- Carries four table corners and three screw drives.
- Pivots at (±67.5, ±67.5) from the centre. Front right, from its pivot, x right, y rear; the others follow by quarter turns:
  - rail 12 x 135 along x, M3 at ±12.5, ±37.5, ±62.5;
  - drive on y -58: M4 at x -5, 29, 56 (y ±5.5 from it) and -79 (±17.5); 4 mm pins at x 15, 65; motor lead drops at x 104;
  - sensors: M3 at x -46, -61, y 28 ±9.5;
  - 4 mm setting pin from below at (-17.5, 17.5).
- Front left: no drive or second sensor; 8 mm posts at (±47, -30).
- Below: pillars at (±141, ±99) from the centre, 9.96 mm pilots 3 high, M5 from above.
- Sensor leads pass down the middle.
- Loads: 460 N down on one pivot, 265 N up opposite; 510 N along a drive.
- All drive screws from above; 60 a year.

Straight, square rails decide how this plate is made. It is 6061-T6, 300 x 300 x 12 mm. The blank lies free on tape for its underside, so no bow is clamped out; then all four rail seats and the drives' pin holes come from one set-up.

Each seat is 1.5 deep and 13 wide, so the 12 mm rail is pushed against one milled wall and the other leaves room. With M4 threads 8.5 deep and their core holes 9.9, 12 mm keeps the underside closed under the drives.

The edge at 150 mm lets the motor leads drop past it, 19 mm clear. A 50 mm square opening passes the sensor leads.

The right pillars enter 10 mm seats and fix the plate's place; the left seats are 11 mm, so their spacing need not match. Setting pins and posts have through holes. The holes for the drives' pins and the posts are reamed 0.02 under, to keep them.

The model, in CadQuery:

```python
"""Stage base."""

import cadquery as cq

PITCH = {2.5: 0.45, 3: 0.5, 4: 0.7, 5: 0.8, 6: 1}
CLEAR = {2.5: 2.9, 3: 3.4, 4: 4.5, 5: 5.5, 6: 6.6}
LEAD_IN, MOUTH = 0.5, 0.3  # chamfers of bores and of reamed holes
DOWEL_D = 4
DOWEL_HOLE = 6.5
PIN_PRESS = 0.02  # the hole that keeps an m6 pin is reamed so much under
DOWEL_TIGHT = DOWEL_D - PIN_PRESS


def grid(x, y):
    """Four places, mirrored about both axes."""
    return [(-x, -y), (x, -y), (x, y), (-x, y)]


BAR_X = 141
PLATE_SCREW = 67.5
BASE, BASE_T, BASE_R = 300, 12, 5
APERTURE, APERTURE_R = 50, 8.5
BASE_THREAD = 8.5  # M4 screws from above
RISERS = grid(BAR_X, 99)
RISER_PILOT = 10
RISER_SEAT = 3.5
RISER_FREE = 11  # seats of the left two pillars, which have room in them; the right two locate the base
PIVOT = PLATE_SCREW  # from both centre lines
RAIL_W = 12
RAIL_PITCH = 25
RAIL_THREAD = 7.5
SHOULDER, SEAT_ROOM = 1.5, 1  # rails and blocks lie against one wall of a seat so deep, and so much wider than they are
SEAT_END_R = 5.5
LOWER_RAIL_L = 135
LOWER_SEAT_L = LOWER_RAIL_L + 2 * SEAT_END_R + SEAT_ROOM
RIB = 44
LIMIT = 15
TRAVEL = 16
FREE_TRAVEL = 17
SETTING_HOLE = (-17.5, 17.5)
POST_D = 8
SLEEVE_D = 16
POSTS = [(s * (RIB / 2 + FREE_TRAVEL + SLEEVE_D / 2), -30) for s in (-1, 1)]
SCREW_Y = -58
BUFFER_T = 8
BUFFER_SINK = 1
BUFFER_REACH = TRAVEL + BUFFER_T - BUFFER_SINK
BRACKET_SCREWS = [(x, y) for x in (-5, 29, 56) for y in (-5.5, 5.5)]  # before and behind the bearing housing, and at the motor
BRACKET_DOWELS = [(15, 0), (65, 0)]  # under the bearings and under the motor's wall; both holes are round here, and the slot for the second pin is in the drive's bracket
NUT_L = 23
NUT_FLANGE_T = 5
NUT_X = -RIB / 2 - NUT_L  # the flange's seat
SUPPORT_X = NUT_X - NUT_FLANGE_T - BUFFER_REACH  # its face toward the nut
SUPPORT_T = 12
SUPPORT_SCREWS = (-17.5, 17.5)
FLAG_W = 2 * LIMIT
FLAG_X = -46
FLAG_Y = 28
LIMIT_X, ORIGIN_X = FLAG_X, FLAG_X - FLAG_W / 2
SENSOR_PITCH = 19
LIMIT_SCREWS, ORIGIN_SCREWS = ([(x, FLAG_Y + s * SENSOR_PITCH / 2) for s in (-1, 1)] for x in (LIMIT_X, ORIGIN_X))
SENSOR_THREAD = 7.5


def rounded(length, width, height, r):
    """A block standing on z = 0, with rounded upright edges."""
    return cq.Workplane().box(length, width, height, centered=(True, True, False)).edges("|Z").fillet(r)


def above(body, points, z=BASE_T):
    """Places for holes that go down from z."""
    return body.copyWorkplane(cq.Workplane("XY", origin=(0, 0, z))).pushPoints(points)


def below(body, points):
    """Places for holes that go up from the underside."""
    underside = cq.Workplane(cq.Plane((0, 0, 0), (1, 0, 0), (0, 0, -1)))
    return body.copyWorkplane(underside).pushPoints([(x, -y) for x, y in points])


def drilled_depth(d, depth):
    return depth + 2 * PITCH[d]


def tapped(body, points, d, depth, z=BASE_T):
    """Blind threads, with their core holes going deeper."""
    body = above(body, points, z).hole(d, depth)
    return above(body, points, z).hole(d - PITCH[d], drilled_depth(d, depth))


def dowel_hole(body, points, d=DOWEL_D, depth=DOWEL_HOLE):
    """Blind reamed holes, with their pilot holes going deeper."""
    body = above(body, points).cskHole(d, d + 2 * MOUTH, 90, depth)
    return above(body, points).hole(round(d - 0.2, 1), depth + 1)


def corner_place(k):
    """Corners 0 to 3 are front right, rear right, rear left and front left, which has no drive; each is a quarter turn on."""
    return cq.Location((0, 0, 0), (0, 0, 1), 90 * k) * cq.Location((PIVOT, -PIVOT, BASE_T))


def in_corners(points, count=4):
    return [(corner_place(k) * cq.Location((x, y, 0))).toTuple()[0][:2] for k in range(count) for x, y in points]


def rail_holes(length):
    """Along a rail, from its middle."""
    count = int((length - 2 * 5) // RAIL_PITCH) + 1
    return [(k - (count - 1) / 2) * RAIL_PITCH for k in range(count)]


LOWER_RAIL_SCREWS = [(x, 0) for x in rail_holes(LOWER_RAIL_L)]
SUPPORT_HOLES = [(SUPPORT_X - SUPPORT_T / 2, y) for y in SUPPORT_SCREWS]
BASE_RAIL_SCREWS, BASE_SETTING_HOLES = in_corners(LOWER_RAIL_SCREWS), in_corners([SETTING_HOLE])
BASE_SCREWS = in_corners([(x, y + SCREW_Y) for x, y in BRACKET_SCREWS + SUPPORT_HOLES], 3)
BASE_DOWELS = in_corners([(x, y + SCREW_Y) for x, y in BRACKET_DOWELS], 3)
BASE_POSTS = in_corners(POSTS)[-len(POSTS):]
BASE_SENSOR_HOLES = in_corners(LIMIT_SCREWS) + in_corners(ORIGIN_SCREWS, 3)
RISER_SEATS = {RISER_PILOT: [p for p in RISERS if p[0] > 0], RISER_FREE: [p for p in RISERS if p[0] < 0]}

base = rounded(BASE, BASE, BASE_T, BASE_R).cut(rounded(APERTURE, APERTURE, BASE_T, APERTURE_R))

# seats of the lower rails
seat = rounded(LOWER_SEAT_L, RAIL_W + SEAT_ROOM, SHOULDER, SEAT_END_R).translate((0, SEAT_ROOM / 2, -SHOULDER))
for k in range(4):
    base = base.cut(cq.Workplane(obj=seat.val().moved(corner_place(k))))

base = tapped(base, BASE_RAIL_SCREWS, 3, RAIL_THREAD, BASE_T - SHOULDER)
base = tapped(base, BASE_SCREWS, 4, BASE_THREAD)
base = tapped(base, BASE_SENSOR_HOLES, 3, SENSOR_THREAD)
base = dowel_hole(base, BASE_DOWELS, DOWEL_TIGHT)
base = above(base, BASE_POSTS).cskHole(POST_D - PIN_PRESS, POST_D - PIN_PRESS + 2 * MOUTH, 90)
base = below(base, BASE_SETTING_HOLES).cskHole(DOWEL_D, DOWEL_D + 2 * MOUTH, 90)
for d, places in RISER_SEATS.items():
    base = below(base, places).cskHole(d, d + 2 * LEAD_IN, 90, RISER_SEAT)
    base = below(base, places).hole(CLEAR[5])

result = base
```
